The electronics of a small unmanned aircraft should lift out as one unit through the hatch. I need the plate that carries them; ten a year.

Datum in mm: midway between the two front fixing points, X aft, Y across. It rests on two rails, 7 wide, at y = ±46, with 2.9 tapping screws at x = 0 and x = 150. A wall stands at x = -13. The hatch opening above reaches to x = 165 and y = ±72, with corners of radius 37; bosses on its long sides reach in to y = ±61.

On spacers stand a flight controller (M3 holes on a 30.5 square, centre x = 38) and a power board (M3 holes 72 × 48 apart, centre x = 108), both on the centre line. Four radio and sensor modules, up to 40 × 16, lie on tape at y = ±42, near x = 30 and x = 115. A 0.3 kg experiment sits at x = 3. Hard landings reach about 5 g.

This is a flat plate with a hole pattern, so I laser-cut it from 3 mm plywood: light, stiff, and no tooling for ten a year.

It measures 168 × 108 mm, from x = -9 to x = 159. That clears the front wall by 4 mm and leaves room for the modules outside the boards. The rear corners come close to the hatch's rounded ones. Cutting 4 mm off them raises the clearance there from 0.6 to 2.6 mm, so the tray lifts straight out.

The experiment is the heaviest single load. At 5 g it is 15 N between rails 92 mm apart: 15 × 92 / 4 = 345 N mm. The strip in front of the first window is 38 mm wide, with a section modulus of 57 mm³, so the stress is 6 MPa.

All twelve holes are 3.4 mm, for four rail screws and eight board screws with lock nuts below. Windows of 54 × 32 and 18 × 18 mm under the two boards take out about a tenth of the wood.

CAD program (build123d, mm):

```python
"""Avionics tray. X runs aft from the aircraft's nose: the brief's datum, midway between the front screws, is at x = 292 here.
The underside, which rests on the rails, is at z = 0."""

from build123d import *

RIGHT, LEFT = 1, -1
SIDES = (LEFT, RIGHT)
M3_CLEAR = 3.4
RAIL_Y = 46
PLY = 3
TRAY_HALF = 54
AVIONICS_TRAY = (283, 451)
TRAY_SCREWS = [(x, side * RAIL_Y) for x in (292, 442) for side in SIDES]
CONTROLLER_AT, CONTROLLER_HOLES = (330, 0), 30.5  # the 30.5 mm M3 flight controller pattern
BOARD_AT = (400, 0)
BOARD_HOLES = (72, 48)


def corners(centre, length, width):
    return [(centre[0] + a * length / 2, centre[1] + b * width / 2) for a in (-1, 1) for b in (-1, 1)]


def tray_outline(ends, nose, taper):
    """A tray, narrowed by nose over taper at its front end, with its rear corners cut."""
    half = [(ends[0], TRAY_HALF - nose), (ends[0] + taper, TRAY_HALF), (ends[1] - 4, TRAY_HALF), (ends[1], TRAY_HALF - 4)]
    return [(x, -y) for x, y in half] + half[::-1]


BOARD_POSTS = corners(CONTROLLER_AT, CONTROLLER_HOLES, CONTROLLER_HOLES) + corners(BOARD_AT, *BOARD_HOLES)
AVIONICS_TRAY_PLAN = (tray_outline(AVIONICS_TRAY, 4, 4), TRAY_SCREWS + BOARD_POSTS, [(*BOARD_AT, 54, 32), (*CONTROLLER_AT, 18, 18)])


def tray(outline, holes, windows):
    with BuildPart() as board:
        with BuildSketch():
            Polygon(*outline, align=None)
            with Locations(*holes):
                Circle(M3_CLEAR / 2, mode=Mode.SUBTRACT)
            for x, y, length, width in windows:
                with Locations((x, y)):
                    Rectangle(length, width, mode=Mode.SUBTRACT)
        extrude(amount=PLY)
    return board.part


result = tray(*AVIONICS_TRAY_PLAN)
```
